Design the side of a small wooden drawer for tea tools; left and right should be one part, 600 a year. Heights are from the drawer's underside.

- The front and back boards' inner faces are 415 apart. Each has three sockets per side, centred at 16, 48 and 80, open at the board's end. They are 10 deep, 20 wide at the floor and 15 at the neck, with a 2 mm chamfer at the mouth. They keep full width for 8 mm from the drawer's outer face.
- The drawer is 345.5 wide outside and runs between guides 347.5 apart, on wooden runners, with kickers 103 above them.
- Bottom: 6 thick, centred at 16, its edge 8.5 from the drawer's outer face.
- Load: 40 N of tools; a 100 N tug on the front when the drawer meets its stop.
- It must slide easily and not jam between 30 and 70% humidity.

The side is both a rail that slides and a tie between front and back. It is cherry, 14 mm thick, with the grain along its length, and waxed where it runs. At 101 mm high it swells about 1 mm in damp air, inside the 2 mm under the kickers.

At each end the board is thinned to its outer 8 mm and cut into three dovetails, 9.8 mm long and flaring at 14°. A 100 N tug shared by six tails is about 17 N each, on necks of 14.8 x 8 mm. The roots have a 1.5 mm radius from the cutter, which sits in the sockets' chamfer, so the shoulders still close.

The groove for the bottom is 6.6 wide and 6 deep. That leaves exactly the 8 mm of the tails, so it can run out at both ends without cutting into them. Both ends are alike, so one part turned round serves left and right.

The part in FreeCAD (millimetres):

```python
"""Drawer side. It lies on its outer face: heights run along y from the lower edge at y = 0, and the inner face is at z = 0."""

from math import radians, tan
import FreeCAD as App
import Part
from FreeCAD import Vector

DEPTH = 500
HEIGHT = 755
POST_D = 45
RAIL_H = 35
HEAD_H = 40
TOP_T = 40
DRAWER_RAIL_Z = 537
POST_H = HEIGHT - TOP_T
HEAD_Z = POST_H - HEAD_H
DRAWER_Z = DRAWER_RAIL_Z + RAIL_H
FIT = 0.2
END_GAP = 1
SHEET_PLAY = 0.6
HEADROOM = 2
DRAWER_L = DEPTH - POST_D
DRAWER_H = HEAD_Z - DRAWER_Z - HEADROOM
FRONT_T, SIDE_T, BACK_T, BACK_H, BOTTOM_T = 24, 14, 16, 96, 6
SIDE_L = DRAWER_L - FRONT_T - BACK_T
TAIL_ZS, TAIL_W, TAIL_L, TAIL_T, TAIL_ANGLE = (16, 48, 80), 20, 10, 8, 14  # half-blind dovetails
ROOT_R = 1.5
FLARE = tan(radians(TAIL_ANGLE))


def tail_outline():
    """One end of a drawer side, from its lower edge to its upper."""
    shoulder, tip = SIDE_L / 2, SIDE_L / 2 + TAIL_L - FIT
    narrow, wide = (TAIL_W - FIT) / 2 - TAIL_L * FLARE, (TAIL_W - FIT) / 2 - FIT * FLARE
    tails = [point for z in TAIL_ZS for point in ((shoulder, z - narrow), (tip, z - wide), (tip, z + wide), (shoulder, z + narrow))]
    return [(shoulder, 0), *tails, (shoulder, DRAWER_H)]


def is_tail_root(edge):
    center = edge.CenterOfMass
    upright = edge.BoundBox.ZLength > TAIL_T / 2
    return upright and abs(center.x) < SIDE_L / 2 + FIT and FIT < center.y < BACK_H


outline = tail_outline() + [(-x, y) for x, y in reversed(tail_outline())]
points = [Vector(x, y, -SIDE_T) for x, y in outline]
tails = Part.Face(Part.makePolygon(points + points[:1])).extrude(Vector(0, 0, TAIL_T))
tails = tails.makeFillet(ROOT_R, [edge for edge in tails.Edges if is_tail_root(edge)])
board = Part.makeBox(SIDE_L, DRAWER_H, SIDE_T, Vector(-SIDE_L / 2, 0, -SIDE_T))
groove_l, groove_w = SIDE_L + 2 * END_GAP, BOTTOM_T + SHEET_PLAY
bottom_groove = Part.makeBox(
    groove_l, groove_w, SIDE_T - TAIL_T,
    Vector(-groove_l / 2, TAIL_ZS[0] - groove_w / 2, TAIL_T - SIDE_T),
)

result = tails.fuse(board).cut(bottom_groove).removeSplitter()
Part.show(result)
```
